A motion platform's leg ends in a rod end whose ball, 20 mm bore and 25 wide, must hang from a bracket on one side only; this part connects them. From the ball's centre, the bracket's face is 34 mm away, with a 25 mm bore 34 deep and then a 17 mm hole that ends at 74. A 3 mm washer and an M16 nut go on there. On the ball's free side come a 5 mm spacer and another M16 nut. The rod end's eye, 64 across and 20 wide, tilts 17 degrees each way and may touch nothing. The leg pushes across the axis at the ball's centre with 3 kN in use and 5.7 kN at the motor's peak. 300 a year, indoors.

The load bends the pin most at the bracket's face: 5,700 x 34 = 194 N m at the peak. On the 24.98 mm seat that is 127 MPa, and 67 MPa in normal use. The corner there is sharp and the load rises and falls with every move, so I use quenched and tempered 42CrMo4, turned from bar and blackened.

Between ball and bracket stands a 35 mm collar, 12 long, which the inner nut pulls against the bracket. The tilted eye reaches 18.9 mm from the ball's centre and the collar starts at 22. From there a cone runs down to 25 mm at the ball, giving it a shoulder without getting in the eye's way.

Each seat ends 1 mm inside its bore, so the nuts clamp ball and bracket and never run onto a shoulder. Two flats, 30 across, hold the pin while both nuts are tightened.

CAD program (CadQuery, mm):

```python
"""Ball pin. z = 0 is the ball's centre. The collar's cone leaves the rod end room to tilt, and its flats hold the pin while the nuts are tightened."""

import cadquery as cq

BALL_W = 25
BALL_BORE = 20
BRACKET_X = 34
PIN_SEAT, PIN_SEAT_L, PIN_NECK, PIN_COLLAR = 25, 34, 25, 35
PIN_COLLAR_L = 12
PIN_FLATS = 30
PIN_THREAD = 16
PIN_THREAD_L = (30, 31)
SLIP = 0.02
LEAD_IN = 0.5


def half_section(points):
    """The half section of a round piece, from (diameter, z) corners."""
    return cq.Workplane("XZ").polyline([(d / 2, z) for d, z in points]).close()


def flats(across, z0, z1):
    """Two spanner flats on a piece about the z axis, facing along y."""
    return (
        cq.Workplane("XY", origin=(0, 0, z0))
        .pushPoints([(0, s * across) for s in (-1, 1)])
        .rect(2 * across, across)
        .extrude(z1 - z0)
    )


PIN_ENDS = (1 - BALL_W / 2 - PIN_THREAD_L[0], BRACKET_X + PIN_SEAT_L - 1 + PIN_THREAD_L[1])
PIN_RELIEF = (PIN_THREAD - 3, 3)  # diameter and width of the thread reliefs


def pin_end(end, length, way, seat_d):
    """From one tip of the pin, over thread and relief, to the start of a seat."""
    shoulder = end + way * length
    relief = shoulder - way * PIN_RELIEF[1]
    return [(PIN_THREAD - 3, end), (PIN_THREAD, end + way * 1.5), (PIN_THREAD, relief), (PIN_RELIEF[0], relief), (PIN_RELIEF[0], shoulder),
            (seat_d - 2 * LEAD_IN, shoulder), (seat_d, shoulder + way * LEAD_IN)]


PIN_OUTER = pin_end(PIN_ENDS[0], PIN_THREAD_L[0], 1, BALL_BORE - SLIP) + [(BALL_BORE - SLIP, BALL_W / 2), (PIN_NECK, BALL_W / 2), (PIN_COLLAR, BRACKET_X - PIN_COLLAR_L)]
PIN_INNER = pin_end(PIN_ENDS[1], PIN_THREAD_L[1], -1, PIN_SEAT - SLIP) + [(PIN_SEAT - SLIP, BRACKET_X), (PIN_COLLAR, BRACKET_X)]

result = (
    half_section([(0, PIN_ENDS[0]), *PIN_OUTER, *PIN_INNER[::-1], (0, PIN_ENDS[1])])
    .revolve(360, (0, 0, 0), (0, 1, 0))
    .cut(flats(PIN_FLATS, BALL_W / 2, BRACKET_X))
)
```
